In a multichannel pipette this rod passes the thumb's push from the handle to the bar that moves the pistons.
- Datum: the upper end of a brass bearing tube, 5 mm outside and tapered to 4.7 mm over its last 0.4 mm, which stands 8 mm out of the bar. The rod is fixed to it for good, in line.
- A steel shaft, 3.5 mm across, slides in the tube and reaches up to 14.4 mm above the datum.
- On the bar, spring clips and piston heads stand up to 0.5 mm high and come within 3 mm of the axis; the rod must not touch them.
- At the top, a plunger's foot rests 40.4 mm above the datum. It is 3.2 mm across with a 0.4 mm corner radius. It turns against the rod, and must find its centre again after the head has been taken off.
- The rod slides through a hole 7.4 mm wide at its narrowest.
- Load: 12 N in use, 35 N if a piston jams.

The rod carries a small push but must stay in line and keep its grip on the bearing. PEI creeps little, so a light press lasts; the rod is moulded and its socket then reamed.

The socket is 4.97 mm across and 5 mm deep, 0.03 mm under the tube. The tube stands 8 mm out of the bar, so the rod's lower end stays 3 mm above the bar, clear of the clips. The tube's end meets a shoulder, which takes the thrust: 35 N on about 3.5 mm² is 10 MPa.

Outside it is 7 mm, with 0.2 mm a side in the narrowest hole. The bore starts at 4.2 mm and narrows with draft to 3.4 mm. It clears the steel shaft and keeps the walls above the socket between 1.4 and 1.8 mm, under a 2.5 mm closed end. On top, a cup 0.8 mm deep narrows from 4.6 to 3.2 mm and guides the plunger's foot to the centre, where it can turn freely.

The part in build123d (millimetres):

```python
"""Pushrod, upright. Its origin is its lower end; the datum, the bearing tube's upper end, is at z = 5."""

from math import radians, tan
from build123d import *

DRAFT = 0.6
SLOPE = tan(radians(DRAFT))
LIGHT_GRIP = 0.03
STROKE = 10
BLOW_OUT = 3
BAR_TOP = 77.6
HUB_H = 8
GUIDE_D = 3.5
BEARING_D = 5
BEARING_L = 17
BEARING_FLANGE_H = 1
PUSHROD_D, PUSHROD_SOCKET, CUP_DEPTH = 7, 5, 0.8
HANDLE_Z = 125  # the handle's lower face
FLOOR = 2.5
STOP_FLANGE_H = 1.5
STOP_H = 5
SEAT = FLOOR + BLOW_OUT + STOP_FLANGE_H
SLEEVE_Z = HANDLE_Z + SEAT
PULL_H = 3
ROD_FOOT_D = 3.2
ROD_FOOT_L = 24
PULL_TOP = STOP_H + STROKE + PULL_H
BEARING_Z = BAR_TOP - HUB_H - BEARING_FLANGE_H


def spun(*points, mode=Mode.ADD):
    """Revolves an outline of (radius, z) about Z."""
    with BuildSketch(Plane.XZ) as outline:
        with BuildLine():
            Polyline(*points, close=True)
        make_face()
    return revolve(outline.sketch, Axis.Z, mode=mode)


PUSHROD_Z = BEARING_Z + BEARING_L - PUSHROD_SOCKET
PUSHROD_L = SLEEVE_Z + PULL_TOP - ROD_FOOT_L - PUSHROD_Z  # to the floor of its cup

r, socket, bore = PUSHROD_D / 2, (BEARING_D - LIGHT_GRIP) / 2, GUIDE_D / 2 + 0.35
with BuildPart() as p:
    spun((socket, 0), (r, 0), (r, PUSHROD_L + CUP_DEPTH - 0.3), (r - 0.3, PUSHROD_L + CUP_DEPTH), (r - 1.2, PUSHROD_L + CUP_DEPTH), (ROD_FOOT_D / 2, PUSHROD_L),
         (0, PUSHROD_L), (0, PUSHROD_L - 2.5), (bore - SLOPE * (PUSHROD_L - 2.5 - PUSHROD_SOCKET), PUSHROD_L - 2.5), (bore, PUSHROD_SOCKET), (socket, PUSHROD_SOCKET))

result = p.part
```
